This shelf carries a 730 kg painting robot on its travelling carriage. Datum: the robot's upright axis; x towards the beam.
- Robot: chamber Ø326 hangs through; flange Ø480 on 4 mm cast resin; eight M20 on a 440 circle from 22.5°; 16 mm dowels at ±90°.
- Side plates, 120 deep, 15 thick, inner faces 590 apart, x −70 to 705, top edges flush with the shelf; between x 246 and 460 they rise to the carriage's top plate, which runs on a second rail.
- Two rail blocks above, at (650, ±210), four M10 each on a 60 square, on 5 mm resin cast while the carriage is jacked level.
- Gearbox plate below, centred (512, 180): four M12 at 160 × 110, shifts ±2; screw heads span Ø121.
- Lubricator M20 × 1.5 at (534, 20).
- Cable grommets for Ø56 at (425, −240) and (425, −130).
- Fixed post at x 720.

Moment: 3.6 kN m, double at peaks. The carriage, without the robot, is lifted by four M12 eye bolts: two here, at (120, ±255), and two in its top plate. 40 a year.

Everything here meets a flat face, so the shelf is one 25 mm plate of S235, laser cut, drilled in a jig and welded between the side plates. Only the two dowel holes wait: welding would pull them out of place, so they are drilled and reamed in the jig once the carriage is welded and stress relieved. The resin seats provide the accuracy, which saves milling a large weldment.

The plate is 590 mm wide and ends at x 705, 15 mm before the post. In front of the side plates it tapers to 220 mm at x −255, just enough to hold the robot's flange.

Across the middle of the 328 mm opening for the chamber, with the side plates as ribs, 3.6 kN m gives about 33 MPa. Two other sections carry more. At x 246, where the side plates begin to rise, the robot's weight of 7.2 kN adds its lever: 5.4 kN m and about 45 MPa. At x −70, just in front of the side plates, the plate bends alone, with 293 mm left beside the opening: the load at the four front screws makes 1.3 kN m there, about 43 MPa. At peaks these two reach 76 and 78 MPa, about a third of the plate's yield strength of 225 MPa.

The gearbox opening is 126 mm: 121 mm for the screw heads, 4 mm for the shift and 1 mm spare.

Threads for the gearbox plate, lubricator and eye bolts go right through. So does an M10 at each block's centre, for a jack screw that holds the level while the resin cures.

CAD program (CadQuery, mm):

```python
"""Deck."""

import cadquery as cq

CLEARANCE = {3: 3.4, 4: 4.5, 5: 5.5, 6: 6.6, 8: 9, 10: 11, 12: 13.5, 16: 17.5, 20: 22}
CAP_HEAD = {3: (5.5, 2.5), 4: (7, 3), 5: (8.5, 4), 6: (10, 5), 8: (13, 6), 10: (16, 8), 12: (18, 10), 16: (24, 14), 20: (30, 17)}  # ISO 4762: head, key


def row_of(count, pitch, middle=0.0):
    return [middle + (k - (count - 1) / 2) * pitch for k in range(count)]


TRAVEL_GEARBOX_PCD = 108
RACK_MODULE = 3
RAIL_X = 650
BLOCK_GRID = row_of(2, 60)
BLOCK_Y = row_of(2, 420)
RACK_X = 545
CARRIAGE_LENGTH = 620
CHEEK_T = 15
DECK_T = 25
CARRIAGE_INSIDE = CARRIAGE_LENGTH - 2 * CHEEK_T
JACK_SCREW = (10, 30)
CHEEK_NOSE = -70
DECK_BACK = 705
DECK_OUTLINE = [(-255, -110), (CHEEK_NOSE, -CARRIAGE_INSIDE / 2), (DECK_BACK, -CARRIAGE_INSIDE / 2), (DECK_BACK, CARRIAGE_INSIDE / 2), (CHEEK_NOSE, CARRIAGE_INSIDE / 2), (-255, 110)]
DECK_CABLE_HOLES = [(425, -240), (425, -130)]
TRAVEL_TEETH = 22
TRAVEL_DRIVE = (RACK_X - TRAVEL_TEETH * RACK_MODULE / 2, 180)
MESH_SHIFT = 2
GEARBOX_PLATE_SCREWS = [(x, y) for x in row_of(2, 160) for y in row_of(2, 110)]
DRIVE_OPENING = TRAVEL_GEARBOX_PCD + CAP_HEAD[8][0] + 2 * MESH_SHIFT + 1
OILER_BRUSH = 16
OILER_AT = (RACK_X - RACK_MODULE - OILER_BRUSH / 2, 20)
BASE_PCD, BASE_BOLTS = 440, 8  # eight M20 and two 16 dowels
BLOCK_BOLTS = [(RAIL_X + x, at + y) for at in BLOCK_Y for x in BLOCK_GRID for y in BLOCK_GRID]
BASE_PILOT = 326

deck = (
    cq.Workplane("XY")
    .polyline(DECK_OUTLINE).close()
    .extrude(DECK_T)
    .faces(">Z").workplane(origin=(0, 0, 0))
    .pushPoints([(0, 0)]).hole(BASE_PILOT + 2)
    .pushPoints([TRAVEL_DRIVE]).hole(DRIVE_OPENING)
    .pushPoints(DECK_CABLE_HOLES).hole(56)
)

# base bolts and dowels
deck = (
    deck
    .polarArray(BASE_PCD / 2, 22.5, 360, BASE_BOLTS).hole(CLEARANCE[20])
    .polarArray(BASE_PCD / 2, 90, 360, 2).hole(16)
)

# rail blocks and their jack screws
deck = (
    deck
    .pushPoints(BLOCK_BOLTS).hole(CLEARANCE[10])
    .pushPoints([(RAIL_X, y) for y in BLOCK_Y]).hole(JACK_SCREW[0])
)

# for eye bolts DIN 580, with two in the carriage's top plate
deck = deck.pushPoints([(120, y) for y in row_of(2, 510)]).hole(12)

# gearbox plate and oiler
deck = (
    deck
    .pushPoints([(TRAVEL_DRIVE[0] + x, TRAVEL_DRIVE[1] + y) for x, y in GEARBOX_PLATE_SCREWS]).hole(12)
    .pushPoints([OILER_AT]).hole(20)
)

result = deck
```
